The lower half of a brush block carries three springs, 5 mm outside and 4.2 mm inside, at 7.5 mm pitch, and stops the brushes' tails. From the middle spring's axis at the underside (x right, z up), the springs stand at z 3 and push with 2.7 N; 2.4 mm gauge pins enter from below. The upper half rests at z 18.5 from x −11.3 to 24, with 2 × 10 mm dowels at (18, ±11.8) and 19 mm No. 2-56 screws at (−4, ±12.6). A No. 8 mounting screw crosses at x −16.5, z 33.5. A 15.9 mm receptacle enters the right face 7.5 mm deep, centred on z 18.5, with No. 4-40 screws 9.13 mm below and to either side; three leads fold behind it. In wet carbon dust, the 28 V circuits need 1.5 mm walls. The block is 32 mm deep; 300 a year.

It must insulate and hold small threads, so I mill it from phenolic laminate; 300 a year would not pay for a mould. The mounting screw lies above the joint, beside the upper half, so the part is an L with a 10.5 mm leg around that screw.

Each spring stands in a 5.5 mm channel, which leaves 2 mm of laminate to the next one. The 3.5 mm gauge hole below is smaller than the spring's bore, so the end coil sits fully on its seat.

A pocket 12 mm deep gives the leads room to fold and opens into the receptacle's half bore. Two 4 mm drains in its floor let water and dust out.

The dowel holes are slip fits, as a press fit could split the laminate. At 5.5 mm deep they shut the dowels in. The tie screws' heads are sunk 5 mm, which leaves 5.5 mm of thread for the upper half.

The model, in OpenSCAD:

```openscad
// Retainer.

$fn = 96;

BLOCK_LEFT = -22;
BLOCK_W = 46;
BLOCK_H = 48;
BLOCK_D = 32;
LEG_W = 10.5;
BASE_H = 18.5;
EDGE = 0.2;
BLOCK_RIGHT = BLOCK_LEFT + BLOCK_W;
MOUNT_X = 16.5;
MOUNT_Z = 33.5;
MOUNT_HOLE = 4.5;
BRUSH_PITCH = 7.5;
BRUSH_Y = [-BRUSH_PITCH, 0, BRUSH_PITCH];
// spring channels, seats and wear gauge holes
CHANNEL_D = 5.5;
SEAT_Z = 3;
GAUGE_D = 3.5;
// in both halves: the leads fold here and pass no edge
CHAMBER_X = 9;
CHAMBER_W = 9;
CHAMBER_L = 21;
CHAMBER_DEPTH = 12;
CHAMBER_R = 3.5;
// let dust and water out of the chamber
DRAINS = [[CHAMBER_X, -6.5], [CHAMBER_X, 6.5]];
DRAIN_D = 4;
// takes the receptacle's rear, 16.3 at most, and opens into the chamber
BORE_D = 16.5;
BORE_DEPTH = 12;
DOWELS = [[18, -11.8], [18, 11.8]];
// slip fits, shut in by both halves: a press would split the laminate
DOWEL_HOLE = 2.05;
DOWEL_DEPTH = 5.5;
DOWEL_PILOT = 1.9;
DOWEL_PILOT_DEPTH = DOWEL_DEPTH + 0.5;
// two sunk screws hold the halves shut against the springs
TIES = [[-4, -12.6], [-4, 12.6]];
TIE_HOLE = 2.4;
TIE_SINK_D = 3.8;
TIE_SINK = 5;
FLANGE_PITCH = 18.26;
FLANGE_HOLES = [for (u = [-1, 1]) [u * FLANGE_PITCH / 2, -FLANGE_PITCH / 2]];
SMALL_D = 2.85;
TAP_DEPTH = 7;
PILOT_D = 2.25;
PILOT_DEPTH = 8.2;
EPS = 0.01;

// box from the block's lower left corner, with its front edges broken
module broken_box(w, h) {
    translate([BLOCK_LEFT, -BLOCK_D / 2, 0])
        hull() {
            translate([0, EDGE, 0])
                cube([w, BLOCK_D - EDGE, h]);
            translate([EDGE, 0, EDGE])
                cube([w - 2 * EDGE, BLOCK_D, h - 2 * EDGE]);
        }
}

// cutter that goes down from z = 0
module hole(d, depth) {
    translate([0, 0, -depth])
        cylinder(d = d, h = depth + EPS);
}

module cbore_hole(d, cbore_d, cbore_depth, depth) {
    hole(d, depth);
    hole(cbore_d, cbore_depth);
}

// L-shaped block with its front edges broken
module block() {
    broken_box(BLOCK_W, BASE_H);
    broken_box(LEG_W, BLOCK_H);
}

// wiring chamber
module chamber() {
    translate([CHAMBER_X, 0, BASE_H - CHAMBER_DEPTH])
        linear_extrude(CHAMBER_DEPTH + EPS)
            offset(r = CHAMBER_R)
                square([CHAMBER_W - 2 * CHAMBER_R, CHAMBER_L - 2 * CHAMBER_R], center = true);
}

difference() {
    block();

    // mounting hole through the leg
    translate([-MOUNT_X, -BLOCK_D / 2, MOUNT_Z])
        rotate([90, 0, 0])
            hole(MOUNT_HOLE, BLOCK_D + EPS);

    // spring channels, drains and dowel holes, from the joint face
    translate([0, 0, BASE_H]) {
        for (y = BRUSH_Y)
            translate([0, y, 0])
                cbore_hole(GAUGE_D, CHANNEL_D, BASE_H - SEAT_Z, BASE_H + EPS);
        for (p = DRAINS)
            translate(p)
                hole(DRAIN_D, BASE_H + EPS);
        for (p = DOWELS)
            translate(p)
                cbore_hole(DOWEL_PILOT, DOWEL_HOLE, DOWEL_DEPTH, DOWEL_PILOT_DEPTH);
    }

    chamber();

    // tie screws, sunk from below
    for (p = TIES)
        translate(p)
            rotate([180, 0, 0])
                cbore_hole(TIE_HOLE, TIE_SINK_D, TIE_SINK, BASE_H + EPS);

    // the half bore and two tapped holes that each half of the block has on its right face
    translate([BLOCK_RIGHT, 0, BASE_H]) {
        rotate([0, 90, 0])
            hole(BORE_D, BORE_DEPTH);
        for (p = FLANGE_HOLES)
            translate([0, p[0], p[1]])
                rotate([0, 90, 0])
                    cbore_hole(PILOT_D, SMALL_D, TAP_DEPTH, PILOT_DEPTH);
    }
}
```
